Four of these go into each toy quadcopter, 400,000 a year. Each holds one motor and the rotor shaft's two bushes, so that the gears stay in mesh. Heights are from the pod's joint plane, on the shaft axis.

- Motor: 8.5 mm can, 20 mm long, parallel to the shaft and 16 mm from it, output face at -8.7 mm. It runs up to 45 K warm and gives 1.4 mN m.
- Bushes: 2 x 4 x 2 mm, outer faces at -9.8 and +16.7 mm.
- Pod: a hole with three crush ribs on a 5.46 mm circle, from +14.7 to +16.5 mm, steadies the top.
- Screws: 1.4 mm, at radius 18.2 mm, 0° and ±77° (motor at 180°). The cover below has pockets 3.0 mm wide and 1.2 mm deep for the fixings.
- Gear: radius 14.24 mm, upper face at -10.8 mm.
- Pinion: 4.96 mm across, already on the motor's shaft when the motor goes in from above, so it must pass through the seat's floor.
- Loads: 0.57 N thrust up into the lower bush, 0.63 N tooth force.

Centre distance is what matters, so motor seat and bush seats are in one moulding. Glass-filled polypropylene is stiff, takes up no water and grows little in the motor's heat, which helps the press fits to last.

The motor seat is 8.45 mm, 0.05 mm tight. That stretches the sleeve by 0.6%. Only the lowest 2.9 mm is free of draft; above that the seat opens and the grip fades, which eases moulding and pressing. A 0.8 mm floor ring stops the can.

The bush tube is 5.5 mm outside at its top, where the crush ribs bite 0.02 mm. Its ends stop 0.2 mm short of the bushes' outer faces, so the rotating parts touch only bronze.

Three arms, 2.8 x 1.2 mm, run to the screws. A 0.8 mm web joins sleeve and tube down to their lower ends, and is arched between them.

The model, in CadQuery:

```python
"""Carrier. Glass-filled polypropylene takes up no water and grows little in the motor's heat, so its seats stay tight. The upper shell holds the top of its tube.
The pod's joint plane lies at z = SEAM, so z here is 47.5 mm more than a height in the brief."""

import math
import cadquery as cq

SEAM = 47.5
DRAFT = 0.6
CLEAR = 1.6
TUBE_SEAT = 62.2
LEG_ANGLES = (-77, 0, 77)
COVER_SCREW_R = 18.2
MODULE = 0.4
PINION_TEETH = 10
GEAR_TEETH = 70
CENTRES = MODULE * (PINION_TEETH + GEAR_TEETH) / 2
MOTOR_D = 8.5
MOTOR_FACE = 38.8
BUSH_D = 4
BUSH_L = 2
BUSH_Z = (37.7, 62.2)
MOTOR_GRIP = 0.05
BUSH_GRIP = 0.03
LAND = 2.9
MOTOR_SEAT = MOTOR_D - MOTOR_GRIP
TUBE_D, TUBE_BORE, CARRIER_WALL, SPIDER_W, SPIDER_T = 5.5, 3.6, 0.8, 2.8, 1.2
ARCH_X, ARCH_R = -6.9, 3  # the carrier's web backs both press seats down to their ends, and is arched between them


def polar(r, angle):
    return r * math.cos(math.radians(angle)), r * math.sin(math.radians(angle))


def rod(d, start, end):
    """A plain cylinder between two heights."""
    return cq.Workplane("XY", origin=(0, 0, min(start, end))).circle(d / 2).extrude(abs(end - start))


def turned(*points):
    """A solid of revolution about z from its (radius, z) corners."""
    return cq.Workplane("XZ").polyline(points).close().revolve(360, (0, 0, 0), (0, 1, 0))


def pin(d, start, end, draft=DRAFT):
    """A boss or a cored hole: d across at the height start, and wider by the draft toward the height end."""
    more = math.tan(math.radians(draft)) * abs(end - start)
    return turned((0, start), (d / 2, start), (d / 2 + more, end), (0, end))


def rib(x, y, start, end, draft=DRAFT):
    """A rib: x by y at the height start, and wider by the draft toward the height end."""
    more = math.tan(math.radians(draft)) * abs(end - start)
    width, depth = abs(x[1] - x[0]), abs(y[1] - y[0])
    return (
        cq.Workplane("XY", origin=(sum(x) / 2, sum(y) / 2, start))
        .rect(width, depth)
        .workplane(offset=end - start)
        .rect(width + 2 * more, depth + 2 * more)
        .loft(ruled=True)
    )


def about(middle, size):
    return middle - size / 2, middle + size / 2


def bore(d, mouth, end, lead=0.3):
    """A round seat with a lead-in at its mouth."""
    way = math.copysign(1, end - mouth)
    return turned((0, mouth), (d / 2 + lead, mouth), (d / 2, mouth + way * lead), (d / 2, end), (0, end))


plate, ends = SEAM - SPIDER_T, (BUSH_Z[0] + 0.2, BUSH_Z[1] + BUSH_L - 0.2)
floor = MOTOR_FACE - CARRIER_WALL


def spider():
    """The carrier's three arms. Their ends lie in the cover's columns, and the cover's screws clamp them to the upper shell."""
    arms = cq.Workplane("XY")
    for angle in LEG_ANGLES:
        arm = (
            cq.Workplane("XY", origin=(*polar(COVER_SCREW_R / 2, angle), plate))
            .slot2D(COVER_SCREW_R + SPIDER_W, SPIDER_W, angle)
            .extrude(SPIDER_T)
        )
        arms = arm if angle == LEG_ANGLES[0] else arms.union(arm)
    return arms


carrier = (
    spider()
    .union(pin(TUBE_D + 0.1, ends[0], SEAM))
    .union(pin(TUBE_D, TUBE_SEAT, SEAM))
    .union(rod(TUBE_D, ends[1], TUBE_SEAT))
    .faces(">Z")
    .edges()
    .chamfer(0.2)
)

web = cq.Workplane("XY", origin=(-CENTRES, 0, plate)).box(CENTRES, SPIDER_W, SPIDER_T, centered=(False, True, False))
carrier = (
    carrier.union(pin(MOTOR_SEAT + 2 * CARRIER_WALL, floor, SEAM).translate((-CENTRES, 0, 0)))
    .union(web)
    .union(rib((-CENTRES, 0), about(0, CARRIER_WALL), floor, plate))
)

arch = cq.Workplane("XZ", origin=(ARCH_X, 0, floor)).circle(ARCH_R).extrude(SPIDER_W / 2, both=True)
carrier = carrier.cut(arch)

for end in ends:
    carrier = carrier.cut(pin(TUBE_BORE - 0.15, SEAM, end))
carrier = carrier.cut(bore(BUSH_D - BUSH_GRIP, ends[0], BUSH_Z[0] + BUSH_L, 0.2))
carrier = carrier.cut(bore(BUSH_D - BUSH_GRIP, ends[1], BUSH_Z[1], 0.15))

for tool in (bore(MOTOR_SEAT, SEAM, MOTOR_FACE), pin(MOTOR_SEAT, MOTOR_FACE + LAND, SEAM), rod(6.4, floor, MOTOR_FACE)):
    carrier = carrier.cut(tool.translate((-CENTRES, 0, 0)))

screws = (
    cq.Workplane("XY", origin=(0, 0, plate))
    .pushPoints([polar(COVER_SCREW_R, angle) for angle in LEG_ANGLES])
    .circle(CLEAR / 2)
    .extrude(SPIDER_T)
)
result = carrier.cut(screws)
```
